The front service panel of a pass box is locked by one hidden M4 screw, driven from below through the panel's lower flange, and something fixed to the cabinet has to receive it. Taking the panel's face and the top of that flange as datums, the screw rises 17 mm behind the face, the cabinet's frame stands 35 behind it, and a foam gasket 6 thick covers the frame up to 5.8 above the flange and mustn't be touched; the panel's skin is 1.2 thick and swings away to the front. The foam pushes the panel outward with about 30 N at this corner, the place is dry and indoors at 5 to 40 °C, and one per box makes 300 a year.

The screw needs a thread just above the flange, but the frame there is covered by foam. So the lug is an angle of 2 mm stainless 304, laser-cut and folded once: a shelf 28 wide lies on the flange, and an upright leg 28 high reaches back to the frame.

A step, 7 high and 7 deep, is cut from the rear of shelf and leg. It clears the gasket by 1 in depth and 1.2 in height, and leaves 21 mm of the leg to be welded to the frame.

The shelf's front edge stays 8 behind the panel's face. Its hole is 5.4, for an M4 clinch nut, since 2 mm of sheet would give the screw under three turns.

The screw pulls 13 to the side of the leg's middle: 30 N x 13 = 390 N mm, over 21 x 2² / 6 = 14 mm³, is 28 MPa in sideways bending.

CAD program (FreeCAD, mm):

```python
"""Panel lug."""

import math

import FreeCAD as App
import Part
from FreeCAD import Vector

PLATE = 2
REBATE = 35  # from the panel's face back to the frame
CLINCH_D = 5.4
PANEL_FIX_DEPTH = 17

# Takes the front panel's screw, and steps over the panel's gasket
half, rise, front, step = 14, 28, 8, 7

# The section of the folded sheet, with an inside radius of PLATE
inside, outside = PLATE, 2 * PLATE
bend = Vector(half - outside, outside, -REBATE)
diagonal = Vector(math.sqrt(0.5), -math.sqrt(0.5), 0)

a = Vector(-half, 0, -REBATE)
b = bend + Vector(0, -outside, 0)
c = bend + Vector(outside, 0, 0)
d = Vector(half, rise, -REBATE)
e = Vector(half - PLATE, rise, -REBATE)
f = bend + Vector(inside, 0, 0)
g = bend + Vector(0, -inside, 0)
h = Vector(-half, PLATE, -REBATE)

section = Part.Wire([
    Part.LineSegment(a, b).toShape(),
    Part.Arc(b, bend + diagonal * outside, c).toShape(),
    Part.LineSegment(c, d).toShape(),
    Part.LineSegment(d, e).toShape(),
    Part.LineSegment(e, f).toShape(),
    Part.Arc(f, bend + diagonal * inside, g).toShape(),
    Part.LineSegment(g, h).toShape(),
    Part.LineSegment(h, a).toShape(),
])
part = Part.Face(section).extrude(Vector(0, 0, REBATE - front))

gasket = Part.makeBox(2 * half + 2, 2 * step, step + 1, Vector(-half - 1, -step, -REBATE - 1))
hole = Part.makeCylinder(CLINCH_D / 2, PLATE + 2, Vector(0, -1, -PANEL_FIX_DEPTH), Vector(0, 1, 0))
part = part.cut(gasket).cut(hole)

result = part
Part.show(result)
```
